Two doors of a cable jack snap shut and must open again with one small screwdriver. This piece, fixed in the lower door, is the catch, and it also links the shield's parts. Datum: middle of the jack's front face, y back, z up, mm.

- Lower door: inner face z -8.7; two 1.2 studs at x ±3.9, y 26.3; stops at y 27.75 outside x 5.5.
- Upper door: two barbs at x ±5.85 to ±6.65, standing 0.6 forward of y 28.9, tops at z -0.62, arriving from above.
- Housing: underside z -8.05, between two lips 4.0 apart, as far back as y 19.4; to be touched with spring force.
- Cable clamp: rails at x ±4.15 to ±4.85, front y 28.9; to be pressed rearward with 1 to 2 N each.
- An 8 mm cable passes on the axis.
- The screwdriver comes from below, into the room between y 28.9 and 29.9.
- 500,000 a year.

Clearing a 0.6 barb within about 8 mm of height asks for a thin, hard spring. I stamp it from 301 stainless strip, 0.25 thick, in a progressive die, with bends of radius 1.0, four thicknesses.

The foot has two 1.3 holes for the studs. A finger 3.4 wide runs forward and up to y 17, where it presses under the housing.

At the rear the strip turns up and parts into two arms, 8.8 apart, so the cable passes between them. Each arm has an eye 1.2 wide, 0.2 wider than the barb on each side, and a tip flared forward to ride over the barb. The arms' inner edges bear on the clamp's rails. With a square rear bend, and the finger's tip just level with the housing's underside, arms and finger would only touch their mates, with no force. So I draw the spring in its free shape: the rear bend is opened by 1.8°, so that the free arms lean back 0.25 at the barbs and press each rail with about 1.5 N, and the finger's free tip stands 0.3 higher than the housing's underside, for about 1.5 N on the housing (0.3 × 5 N/mm).

Below the cable the arms join in a bridge. One push there frees both barbs, with 0.3 to spare before the stops. With 0.25 of lean and 0.9 of travel over 8 mm, I estimate 0.67% strain at the stop (1.5 × 0.25 × 1.15 / 8²), which is close to the limit and has to be tested.

CAD program (CadQuery, mm):

```python
"""Lock spring. Its foot is staked to the lower door, and its finger presses on the housing. Two arms press on the cable clamp, and their eyes catch
the upper door's barbs; the bridge between them frees both at once."""

import cadquery as cq

PLAY = 0.2
SIDES = (-1, 1)
NOSE_H = 16.1
BODY_W = 16.6
HINGE_Y = 14.4
DOOR_H = 9.6
ROOF_Z = 8.7
LOWER_BACK = 30.8
POCKET_X = (5.85, 7.4)
EYE_Z = (-0.7, 1.5)
LOCK_Y = 28.9
BARB_W = 0.8
LOCK_T = 0.25
LOCK_R = 1.0
ARM_X = (4.4, 7.3)
BRIDGE = (2.0, -4.8)
FOOT_X, FOOT_Y, FINGER_W, FINGER_Y = 5.3, 25.0, 3.4, (17.0, 24.2)
ARM_Y, FOOT_Z = LOCK_Y - LOCK_T / 2, LOCK_T / 2 - ROOF_Z
ARM_LEAN, FINGER_LIFT = 0.28, 0.3             # free shape: clamp and housing press arms and finger back by this much
LOCK_LINE = [(FINGER_Y[0], FINGER_LIFT - NOSE_H / 2 - LOCK_T / 2), (FINGER_Y[1], FOOT_Z), (ARM_Y, FOOT_Z),
             (ARM_Y + ARM_LEAN, 0.45), (ARM_Y + ARM_LEAN - 1, 1.3)]
LOCK_EDGE = [(FOOT_X, -7.0), (ARM_X[1], -4.5)]                 # x and z at which the upright widens
LOCK_NOTCH = [BRIDGE, (ARM_X[0], -2.4), (ARM_X[0], EYE_Z[1])]  # round the cable
LOCK_EYE_X, LOCK_EYE_Z = (POCKET_X[0] - PLAY, POCKET_X[0] + BARB_W + PLAY), (-2.3, EYE_Z[0] + PLAY)
STUDS = [(s * 3.9, 26.3) for s in SIDES]
STUD_HOLE = 1.3


def bent_strip(corners, width, thickness, radius):
    """Strip along a middle line of (y, z) corners."""
    points = [cq.Vector(0, y, z) for y, z in corners]
    path = cq.Wire.makePolygon(points).fillet(radius + thickness / 2)
    start = cq.Plane(origin=points[0], xDir=(1, 0, 0), normal=points[1] - points[0])
    return cq.Workplane(start).rect(width, thickness).sweep(cq.Workplane(obj=path))


strip = bent_strip(LOCK_LINE, 2 * ARM_X[1], LOCK_T, LOCK_R)

foot_cut = (
    cq.Workplane("XY")
    .pushPoints([(s * (FINGER_W / 2 + BODY_W) / 2, (HINGE_Y + FOOT_Y) / 2) for s in SIDES])
    .rect(BODY_W - FINGER_W / 2, FOOT_Y - HINGE_Y)
    .extrude(-DOOR_H)
)
stud_holes = cq.Workplane("XY").pushPoints(STUDS).circle(STUD_HOLE / 2).extrude(-DOOR_H)

upright = cq.Workplane("XZ", origin=(0, LOWER_BACK, 0))
depth = LOWER_BACK - FINGER_Y[1]
edge_cut = (
    upright
    .polyline([(FOOT_X, -DOOR_H), (BODY_W, -DOOR_H), (BODY_W, LOCK_EDGE[1][1]), *LOCK_EDGE[::-1]])
    .close()
    .extrude(depth)
    .mirror("YZ", union=True)
)
notch = (
    cq.Workplane("XZ", origin=(0, LOWER_BACK, 0))
    .polyline(LOCK_NOTCH + [(-x, z) for x, z in LOCK_NOTCH[::-1]])
    .close()
    .extrude(depth)
)
eyes = (
    cq.Workplane("XZ", origin=(0, LOWER_BACK, 0))
    .pushPoints([(s * sum(LOCK_EYE_X) / 2, sum(LOCK_EYE_Z) / 2) for s in SIDES])
    .rect(LOCK_EYE_X[1] - LOCK_EYE_X[0], LOCK_EYE_Z[1] - LOCK_EYE_Z[0])
    .extrude(depth)
)

result = strip.cut(foot_cut).cut(stud_holes).cut(edge_cut).cut(notch).cut(eyes)
```
